The head of a small robot nods on a servo, and the whole head also turns on a bearing below. Your part joins the two.

Datum: the nodding axis, which runs across. The servo's two output discs, 22 mm in diameter, face outward 44 mm apart over their faces. Each has four M3 threads on a 16 mm circle. The servo's case reaches 16 mm from the axis on its underside and nods 15° each way. Your seat is 29 mm below the axis: a flat, round face 24 mm across, with four M3 screws passing through on a 16 mm circle. The turning unit swings inside a collar of 99 mm bore.

The head weighs about 1 kg. The servo can push with 3 N m, and only one of its discs is driven. Forty a year.

Two upright faces and a floor make a U, and a U is quickest as one bent strip. I choose 3 mm 5052-H32, laser-cut, with two bends of 3 mm inside radius.

The strip is 24 mm wide, as wide as its seat. Its arms stand 44 mm apart inside, so they lie flat on the servo's discs, and end in a 12 mm radius round the axis. The floor's upper side is 26 mm below the axis. That leaves 10 mm under the nodding case, enough for the screw heads.

The 3 N m enters through one arm only and twists the floor between that arm and the seat: 3 × 3000 / (24 × 3²) = 42 MPa of shear, which this sheet bears easily.

All three faces have the same four 3.4 mm holes on a 16 mm circle. Outside, the yoke is 50 mm wide and swings well inside the collar.

The model, in CadQuery:

```python
"""Neck yoke."""

import cadquery as cq

NECK_Z = 350
CLEAR = {2: 2.4, 2.5: 2.9, 3: 3.4, 4: 4.5}  # ISO 273, medium

MOUNT_T = 6
NECK_DECK_Z = 266
SERVO_T = 35
HORN_T = 4
HORN_PCD = 16
SERVO_SPAN = SERVO_T + 2 * (HORN_T + 0.5)  # over horn and idler
YOKE_T, YOKE_HALF, YOKE_BEND = 3, 12, 3
YAW_HORN_Z = NECK_DECK_Z + MOUNT_T + SERVO_T + HORN_T + 0.5
SLEW_T = 8
NECK_SPACER_T = 1.5

SLEW_Z = YAW_HORN_Z - NECK_Z
YOKE_FLOOR = SLEW_Z + SLEW_T + NECK_SPACER_T
YOKE_WIDTH = SERVO_SPAN + 2 * YOKE_T


def horn_screws(plane, start, length):
    """Clearance holes for the four screws of a horn."""
    return (
        cq.Workplane(plane)
        .workplane(offset=start)
        .polarArray(HORN_PCD / 2, 45, 360, 4)
        .circle(CLEAR[3] / 2)
        .extrude(length)
    )


# rounded ears on the pitch axis
ears = cq.Workplane("YZ").workplane(offset=-YOKE_WIDTH / 2).circle(YOKE_HALF).extrude(YOKE_WIDTH)

# space between the ears, open at the top
inside = (
    cq.Workplane("XY", origin=(0, 0, YOKE_FLOOR + YOKE_T))
    .box(SERVO_SPAN, 4 * YOKE_HALF, 2 * YOKE_HALF - YOKE_FLOOR, centered=(True, True, False))
    .edges("|Y and <Z")
    .fillet(YOKE_BEND)
)

yoke = (
    cq.Workplane("XY", origin=(0, 0, YOKE_FLOOR))
    .box(YOKE_WIDTH, 2 * YOKE_HALF, -YOKE_FLOOR, centered=(True, True, False))
    .edges("|Y and <Z")
    .fillet(YOKE_BEND + YOKE_T)
    .union(ears)
    .cut(inside)
    .cut(horn_screws("YZ", -YOKE_WIDTH / 2, YOKE_WIDTH))
    .cut(horn_screws("XY", YOKE_FLOOR, YOKE_T))
)

result = yoke
```
